Tool release in a drilling spindle comes from short-stroke air pistons stacked in line, and this part is the cylinder of one piston and the pressure wall towards the one in front. Measured from its front seating face, it must centre and seal itself in a 44 mm bore, free for 4 mm ahead, against 0.6 MPa, and let a sliding 9.92 mm stem through without leakage; behind that face a 43.92 mm piston, 4 mm thick with a 1 mm pad on its back, moves 1.0 mm with its front side open to the atmosphere, and the next part's 43.96 mm spigot enters 4 mm from the rear. Four evenly spaced M4 screws pass through on a 31 mm radius, the outside may be 85 mm across, mass should be low, and 3,000 are needed a year.

The height adds up from what the ring must hold: 2 mm of floor, 1 mm of stroke, 4 mm of piston, 1 mm of pad and 4 mm of the next spigot, 12 mm in all.

Aluminium 6061-T6 keeps it light, and a turned ring needs no tooling. Black anodising protects the outside. At 73.5 mm across, 3.5 mm of metal remains outside the 4.5 mm screw holes.

- **Spigot:** 43.96 mm across and 4 mm long, with an O-ring squeezed by 20%. With the floor it makes a 6 mm wall against 0.6 × 1,442 mm² = 865 N.
- **Stem:** a 10 mm bore with an inner groove, whose O-ring is squeezed by 17%.
- **Vent:** a 1.7 mm hole from the side just breaks into the bore at the floor, so no air is trapped before the piston.
- **Mouth:** a 0.8 mm chamfer leads the seals in.

The part in FreeCAD (millimetres):

```python
"""Cylinder ring."""

import math

import FreeCAD as App
import Part
from FreeCAD import Vector

FIT = 0.04  # running and slip fits, taken off the shaft
EDGE, LEAD_IN = 0.3, 0.8  # chamfers: on edges, and where a seal enters
CLEARANCE = {2: 2.4, 2.5: 2.9, 3: 3.4, 4: 4.5}
SEAL_W = 2
SEAL_LAND = 1
SPIGOT_L = SEAL_W + 2 * SEAL_LAND
SEAL_ROOT = 41.6
STEM_SEAL_ROOT = 12.4
BORE = 44
REAR_D = 73.5
RING_L = 12
FLOOR_T = 2
STEM_D = 10
VENT_D = 1.7
VENT_AT = 1.65
RING_VENT_ANGLE = 180
TIE_R = 31


def axial(z, r=0, angle=0):
    """A place whose z runs with the spindle's axis."""
    turn = App.Placement(Vector(), App.Rotation(Vector(0, 0, 1), angle))
    return turn * App.Placement(Vector(r, 0, z), App.Rotation())


def radial(z, r=0, angle=0):
    """A place whose z points away from the axis, and whose x points to the rear."""
    tilt = App.Rotation(Vector(0, 1, 0), 90) * App.Rotation(Vector(0, 0, 1), 180)
    return axial(z, r, angle) * App.Placement(Vector(), tilt)


def circle(r, angles):
    return [(r * math.cos(math.radians(a)), r * math.sin(math.radians(a))) for a in angles]


TIE_SCREWS = circle(TIE_R, range(45, 360, 90))


def drilled(d, mouth, floor):
    """A blind hole downward, ending in the drill's point."""
    point = d / 2 / math.tan(math.radians(59))
    hole = Part.makeCylinder(d / 2, mouth - floor, Vector(0, 0, floor))
    return hole.fuse(Part.makeCone(0, d / 2, point, Vector(0, 0, floor - point)))


spigot_d = BORE - FIT

# diameter and height around the section
section = [
    (STEM_D, -SPIGOT_L),
    (STEM_D, -SEAL_W),
    (STEM_SEAL_ROOT, -SEAL_W),
    (STEM_SEAL_ROOT, 0),
    (STEM_D, 0),
    (STEM_D, FLOOR_T),
    (BORE, FLOOR_T),
    (BORE, RING_L - LEAD_IN),
    (BORE + 2 * LEAD_IN, RING_L),
    (REAR_D - 2 * EDGE, RING_L),
    (REAR_D, RING_L - EDGE),
    (REAR_D, EDGE),
    (REAR_D - 2 * EDGE, 0),
    (spigot_d, 0),
    (spigot_d, SEAL_LAND + SEAL_W - SPIGOT_L),
    (SEAL_ROOT, SEAL_LAND + SEAL_W - SPIGOT_L),
    (SEAL_ROOT, SEAL_LAND - SPIGOT_L),
    (spigot_d, SEAL_LAND - SPIGOT_L),
    (spigot_d, EDGE - SPIGOT_L),
    (spigot_d - 2 * EDGE, -SPIGOT_L),
]
points = [Vector(d / 2, 0, z) for d, z in section]
profile = Part.Face(Part.makePolygon(points + points[:1]))
ring = profile.revolve(Vector(0, 0, 0), Vector(0, 0, 1), 360)

# vents the piston's front side
vent = drilled(VENT_D, REAR_D, BORE / 2 - VENT_D)
ring = ring.cut(vent.transformed(radial(VENT_AT, 0, RING_VENT_ANGLE).toMatrix()))

for x, y in TIE_SCREWS:
    ring = ring.cut(Part.makeCylinder(CLEARANCE[4] / 2, RING_L + 2, Vector(x, y, -1)))

result = ring
Part.show(result)
```
